Inside each outer wing panel, close to its root, the panel's spar must hand its load to the sleeve of the wing joiner. Your part links the two tubes there and stands against a 6 mm plywood rib.

From the joiner's axis: the sleeve is 43 mm outside and passes 2° off square. The panel spar, 30 mm outside, lies 46 mm aft and 20.7 mm lower. The lower skin's inner face is flat, 39.7 mm below. The upper skin's inner face is 26 mm above at the axis, 25 mm above at 30 mm forward and 23.5 mm above at 67 mm aft. Both tubes are carbon. At 3.8 g about 1.2 kN passes between them, up or down. Build quantity is 80 a year.

Both tubes nearly fill the wing's depth. Only about 4 mm is left above the sleeve and under the spar, so the link has to be strong in thin rims. A 4.76 mm aluminium plate does that: 1.2 kN on the 30 mm spar is a bearing pressure of 8 MPa, and the metal between the two holes is almost 14 mm wide.

I make the plate 97 mm long and as deep as the wing allows, and bond it flat to the rib, which helps to resist the twist from the 46 mm offset.

The spar hole is 0.2 mm over size for glue. The sleeve hole is 0.3 mm over, because a tube 2° off square drifts by 0.17 mm through the plate.

It is a flat profile for the laser. Tumbling rounds the edges, and anodising keeps the aluminium from corroding against carbon.

The part in CadQuery (millimetres):

```python
"""Root yoke. Bonded beside a rib, it hands the panel spar's load to the joiner's sleeve.

Drawn flat, with x forward and y up from the wing's underside; the joiner's axis is at x = -215, y = 40.7.
"""

import math
import cadquery as cq


def sin(angle):
    return math.sin(math.radians(angle))


def cos(angle):
    return math.cos(math.radians(angle))


def tan(angle):
    return math.tan(math.radians(angle))


SKIN = 1
BOND = 0.1
PLY = 6
SPAN = 5450
ROOT_CHORD, TIP_CHORD = 540, 310
CREST_X, CREST, THICK = -215, 0.37, 0.126  # the line of greatest thickness, as a share of the chord
WEDGE, WEDGE_ANGLE = 0.34, 15  # the straight rear of the section
WING_LE = round(CREST_X + CREST * ROOT_CHORD)
WING_TE = WING_LE - ROOT_CHORD
JOINT_Y, JOINT_GAP, DIHEDRAL = 975, 2.6, 2  # panel break
TIP_CAP = 3
PANEL = round(SPAN / 2 - JOINT_Y - JOINT_GAP - TIP_CAP)  # length of an outer panel
YOKE_T = 4.76
YOKE_X = (-282, -185)
PANEL_RIBS = (3, 200, 400, 660, 922, 1200, 1430, 1663)
SPAR_Z = 41
JOINER_IN = 400
SLEEVE_D = 43
PANEL_SPAR_X, PANEL_SPAR_Z, PANEL_SPAR_D, PANEL_SPAR_SWEEP = -257, 20, 30, 0.6  # x at the joiner's end; swept forward, past the aileron servo


def window(xs, ys):
    """A block between limits, as thick as the yoke."""
    return (
        cq.Workplane("XY")
        .moveTo(sum(xs) / 2, sum(ys) / 2)
        .rect(abs(xs[1] - xs[0]), abs(ys[1] - ys[0]))
        .extrude(YOKE_T)
    )


def bezier(poles, t):
    """The point and the direction at t."""
    while len(poles) > 2:
        poles = [a + (b - a) * t for a, b in zip(poles, poles[1:])]
    return poles[0] + (poles[1] - poles[0]) * t, (poles[1] - poles[0]).normalized()


def offset_run(curves, inset, steps):
    points = [bezier(poles, k / count) for poles, count in zip(curves, steps) for k in range(count)] + [bezier(curves[-1], 1)]
    run = [p + cq.Vector(along.y, -along.x) * inset for p, along in points]
    run[-1] = run[-1] - points[-1][1] * (run[-1].y / points[-1][1].y)
    return run


def wing_curve(chord, inset=0):
    """Where the straight rear starts, and the curve from its end to the leading edge, above the lower skin."""
    knee, top = cq.Vector(WEDGE, WEDGE * tan(WEDGE_ANGLE)), cq.Vector(1 - CREST, THICK - SKIN / ROOT_CHORD)
    rear = [knee, cq.Vector(top.y / tan(WEDGE_ANGLE), top.y), top]
    front = [top, cq.Vector(0.8, top.y), cq.Vector(0.96, 0.07), cq.Vector(1, 0)]
    return cq.Vector(inset / sin(WEDGE_ANGLE), 0), offset_run([[p * chord for p in c] for c in (rear, front)], inset, (8, 14))


def chord_at(y):
    """The chord at y along an outer panel."""
    return ROOT_CHORD + (TIP_CHORD - ROOT_CHORD) * y / PANEL


def trailing_x(y):
    return WING_TE + (1 - CREST) * (ROOT_CHORD - chord_at(y))


def rib_outline(y):
    """The inside of the skins at y, drawn flat as (x, z)."""
    start, curve = wing_curve(chord_at(y), SKIN + BOND)
    points = [(trailing_x(y) + p.x, SKIN + p.y) for p in (start, *curve)]
    return (
        cq.Workplane("XY")
        .moveTo(*points[0])
        .lineTo(*points[1])
        .spline(points[1:], parameters=list(range(len(curve))))
        .close()
    )


def panel_spar_at(y):
    return PANEL_SPAR_X + (y - JOINER_IN) * tan(PANEL_SPAR_SWEEP), PANEL_SPAR_Z


def joiner_level(z, y):
    """The joiners stay level while the panel rises."""
    return (z - y * sin(DIHEDRAL)) / cos(DIHEDRAL)


y = PANEL_RIBS[0] + (PLY + YOKE_T) / 2

result = (
    rib_outline(y + YOKE_T / 2)
    .extrude(YOKE_T)
    .intersect(window(YOKE_X, (-20, 100)))
    .moveTo(CREST_X, joiner_level(SPAR_Z, y))
    .circle((SLEEVE_D + 0.3) / 2)
    .cutBlind(YOKE_T)
    .moveTo(*panel_spar_at(y))
    .circle((PANEL_SPAR_D + 0.2) / 2)
    .cutBlind(YOKE_T)
)
```
